Hang a 3.5 inch hard disk under the sheet-metal roof of a robot's head, above the main board. The disk is 101.6 mm wide, 146 mm long and 25.4 mm high and weighs 0.52 kg. Its 6-32 side threads lie 6.35 mm above its base, 15.9 and 117.5 mm from its rear end; its plugs are at the front. Its base is to be 42 mm below the roof. Rivets that also hold a transmitter's plinth on the roof come through 38 mm either side of the middle, 6 and 46 mm from the disk's rear end. The disk goes in from below, and knocks reach 5 g. Five a year.

A channel open at the bottom suits a disk that goes in from below and is screwed from both sides. It is laser-cut from 1.5 mm aluminium and folded twice.

Inside it is 102.2 mm wide, 0.3 mm clear on each side. The disk slips in, and the screws then draw the legs against it. The legs are 42 mm deep and end level with the disk's base, which leaves 15 mm of air above the disk, well clear of the rivet tails.

The channel is 130 mm long. It starts 4 mm behind the disk's rear end and stops 20 mm short of the front, so the plugs stay free. Six rivets hold it: the plinth's four and two more, 101 mm from the disk's rear end.

A 5 g knock is 26 N. If one leg took it all, 26 x 33 / (130 x 1.5²/6) = 18 MPa.

The model, in FreeCAD:

```python
"""Disk bracket. Forward is +y and the disk's rear end lies at y = -131; z counts up from the head's floor, and the roof's underside is at z = 213."""

import FreeCAD as App
import Part
from FreeCAD import Vector
from math import sqrt

rivet_hole = 3.2
sheet_t = 1.5
head_h = 213
disk_size, disk_y, disk_drop, disk_screw_y, disk_screw_z = (101.6, 146, 25.4), -58, 42, (-57.1, 44.5), 6.35  # 3.5 inch drive to SFF-8301
disk_bracket_l, disk_bracket_y, disk_play = 130, -70, 0.3  # the screws draw the channel's legs in
plinth_rivets = [(s * 38, y) for s in (-1, 1) for y in (-125, -85)]
bracket_rivets = [(s * 38, -30) for s in (-1, 1)]


def pierce(shape, places, way, d, reach=6):
    """Holes through the sheets that lie within reach of each place."""
    return shape.cut([Part.makeCylinder(d / 2, 2 * reach, p - way * reach, way) for p in places])


def line(a, b):
    return Part.LineSegment(a, b).toShape()


def bend(hinge, radius, side):
    """A quarter circle round the hinge, from the leg on that side up to the web. Gives its ends and its edge."""
    a = hinge + Vector(side * radius, 0, 0)
    middle = hinge + Vector(side, 0, 1) * (radius / sqrt(2))
    b = hinge + Vector(0, 0, radius)
    return a, b, Part.Arc(a, middle, b).toShape()


bend_r = 2 * sheet_t  # outside
edge, front, rear = disk_size[0] / 2 + disk_play + sheet_t - bend_r, disk_bracket_y + disk_bracket_l / 2, disk_bracket_y - disk_bracket_l / 2
bottom = head_h - disk_drop


def flange(side):
    """The outline of the flange on that side, from the web's outer face round to its inner face. Gives its ends and its edges."""
    hinge = Vector(side * edge, rear, head_h - bend_r)
    outer_leg, outer_web, outer_arc = bend(hinge, bend_r, side)
    inner_leg, inner_web, inner_arc = bend(hinge, bend_r - sheet_t, side)
    outer_foot = Vector(outer_leg.x, rear, bottom)
    inner_foot = Vector(inner_leg.x, rear, bottom)
    edges = [outer_arc, line(outer_leg, outer_foot), line(outer_foot, inner_foot), line(inner_foot, inner_leg), inner_arc]
    return outer_web, inner_web, edges


left_outer, left_inner, left = flange(-1)
right_outer, right_inner, right = flange(1)
profile = left + [line(left_inner, right_inner)] + right[::-1] + [line(right_outer, left_outer)]
bracket = Part.Face(Part.Wire(profile)).extrude(Vector(0, front - rear, 0))

# the legs' lower corners
corners = [
    e for e in bracket.Edges
    if abs(e.CenterOfMass.z - bottom) < 0.01
    and min(abs(e.CenterOfMass.y - front), abs(e.CenterOfMass.y - rear)) < 0.01
]
bracket = bracket.makeFillet(2, corners)

rivets = [Vector(x, y, head_h) for x, y in plinth_rivets + bracket_rivets]
disk_screws = [Vector(s * disk_size[0] / 2, disk_y + y, bottom + disk_screw_z) for s in (-1, 1) for y in disk_screw_y]
bracket = pierce(bracket, rivets, Vector(0, 0, 1), rivet_hole)
bracket = pierce(bracket, disk_screws, Vector(1, 0, 0), 4)

result = bracket
Part.show(result)
```
